A removable electronics tray rests on two upright plywood frames in an aircraft's fuselage. This part gives the tray's M3 screws something to hold in, and is fixed to the face of a frame directly under the tray. Taking that face and the aircraft's centreline as datums, the two screws stand 9 mm out from the face and 38 mm to each side. Below the tray each frame offers a flat strip 22 mm high; the rear one has a notch in its top edge, 16 mm wide and 4 mm deep, from 36 to 52 mm left of the centreline. At 6 g upward the two screws together pull with about 30 N. Only the top can be reached once the fuselage is closed, and the tray comes out for service. Two per aircraft make 24 a year.

The load is small; what matters is that the thread survives repeated service and cannot turn or drop. Wood screws would wear out their holes, so I use pronged M3 tee nuts driven in from below. Their barrels need 4 mm holes, 76 mm apart.

The nuts' 13 mm flanges set the width. At 18 mm the cleat keeps 2.5 mm of wood on each side of them. It is 104 mm long, so 14 mm of wood remains beyond each hole centre.

It is plywood, like the frame it is bonded to, and 6 mm thick. Its long edge gives 104 × 6 = 624 mm² of glue, or 560 mm² at the notched frame. The screws' 30 N at 9 mm tries to peel that edge with 270 N mm, which is about 0.5 MPa at the notched frame.

The outline is a plain rectangle, laser-cut, and the small holes are drilled.

The part in OpenSCAD (millimetres):

```openscad
// Tray cleat, drawn standing on end about its own middle: z runs along its length (across the aircraft, from the centreline), y through its thickness,
// and x square to the frame, whose face lies 9 from the origin.

$fn = 96;

PLY = 6;
CLEAT = [18, 104];  // under the avionics tray
CLEAT_SCREWS = [-38, 38];
TEE_NUT_BARREL = 4;  // DIN 1624, M3

// A sheet piece from its sketch, standing in the XZ plane.
module flat(thickness) {
    rotate([90, 0, 0])
        linear_extrude(thickness, center = true)
            children();
}

module holes_at(points, d) {
    for (p = points)
        translate(p)
            circle(d = d);
}

module tray_cleat() {
    flat(PLY)
        difference() {
            square(CLEAT, center = true);
            holes_at([for (y = CLEAT_SCREWS) [0, y]], TEE_NUT_BARREL);
        }
}

tray_cleat();
```
